A motor pinion drives this wheel, the first reduction of 4.5 to 1 in a robot's greased, closed axle. The pinion has 12 teeth of module 1, 20 degrees, with a profile shift of +0.3, and its axis is 33 mm away. The wheel sits on a 12.02 mm shaft with a 4 × 4 × 8 mm key. Along that shaft, measured from the face of a ball bearing, the motor pinion's teeth run from 1 to 12 mm, the key is centred at 5.5 mm, and the shaft's own larger pinion begins at 10 mm.

A parallel shaft 43.75 mm away carries a hub of 23.5 mm diameter beside the wheel. Peak torque on the wheel is 4 N m, at up to 670 rpm, in both directions. Thirty a year are wanted.

4.5 × 12 gives 54 teeth. Since the pinion is shifted by +0.3, this wheel is shifted by −0.3, which keeps the centres at 33 mm. The tip diameter is then 55.4 mm, and 43.75 − 27.7 − 11.75 leaves 4.3 mm to the neighbouring hub.

It is 9 mm wide: it butts on the shaft's pinion and stays 1 mm off the bearing. The teeth carry 4 / 0.027 = 148 N, so their bending stress is about 148 / (9 × 1 × 0.4) = 41 MPa. Wear matters more than strength, because so small a pinion touches the flanks on a narrow line, at an estimated 600 MPa. Hence 16MnCr5, hobbed and case-hardened, with the bore ground afterwards to remove the distortion.

A plain disc is enough at this size. The 12 mm bore grips the shaft by 0.02 mm, with a lead-in on the side that goes on first, and the keyway takes the torque if that grip slips.

The model, in CadQuery:

```python
"""Intermediate gear, about z. The bearing's face lies at z = -45, and the shaft's pinion begins at z = -35."""

import math
import cadquery as cq

LEAD_IN = 0.5
FIRST_M = 1
LAY_TEETH = 54
SHIFT, BACKLASH = 0.3, 0.08
LAY_GEAR_X = (-44, -35)


def polar(radius, degrees):
    return radius * math.cos(math.radians(degrees)), radius * math.sin(math.radians(degrees))


def level(z):
    return cq.Workplane("XY", origin=(0, 0, z))


def keyway_top(bore, width):
    return bore / 2 + width / 2 - 0.2


def keyway(bore, width, z0, z1):
    """Keyway for a DIN 6885 key on the +x side of a bore."""
    return level(z0).box(keyway_top(bore, width), width, z1 - z0, centered=(False, True, False))


def flank(module, teeth, shift=0, backlash=BACKLASH):
    """Radius and half the tooth's angle at the root and at three points of a 20 degree involute."""
    pitch, pressure = module * teeth / 2, math.radians(20)
    base, root, tip = pitch * math.cos(pressure), pitch + (shift - 1.25) * module, pitch + (shift + 1) * module
    unrolled = lambda r: math.tan(math.acos(base / r)) - math.acos(base / r)
    half = (math.pi * module / 2 + 2 * shift * module * math.tan(pressure) - backlash) / (2 * pitch) + unrolled(pitch)
    start = max(base, root + 0.1 * module)
    return [(r, math.degrees(half - unrolled(max(r, base)))) for r in (root, start, (start + tip) / 2, tip)]


def gear_outline(points, teeth, plane):
    """Teeth with that flank, the first on +x."""
    root, root_half = points[0]
    sketch = plane.moveTo(*polar(root, -root_half))
    for k in range(teeth):
        rise, fall = ([polar(r, 360 * k / teeth + way * half) for r, half in points] for way in (-1, 1))
        sketch = (
            sketch.lineTo(*rise[1])
            .threePointArc(rise[2], rise[3])
            .lineTo(*fall[3])
            .threePointArc(fall[2], fall[1])
            .lineTo(*fall[0])
            .lineTo(*polar(root, 360 * (k + 1) / teeth - root_half))
        )
    return sketch.close()


def make_intermediate_gear():
    z0, z1 = LAY_GEAR_X
    return (
        gear_outline(flank(FIRST_M, LAY_TEETH, -SHIFT), LAY_TEETH, level(z0))
        .extrude(z1 - z0)
        .cut(level(z0).circle(12 / 2).extrude(z1 - z0))
        .edges(cq.selectors.NearestToPointSelector((0, 0, z1)))
        .chamfer(LEAD_IN)
        .cut(keyway(12, 4, z0, z1))
    )


result = make_intermediate_gear()
```
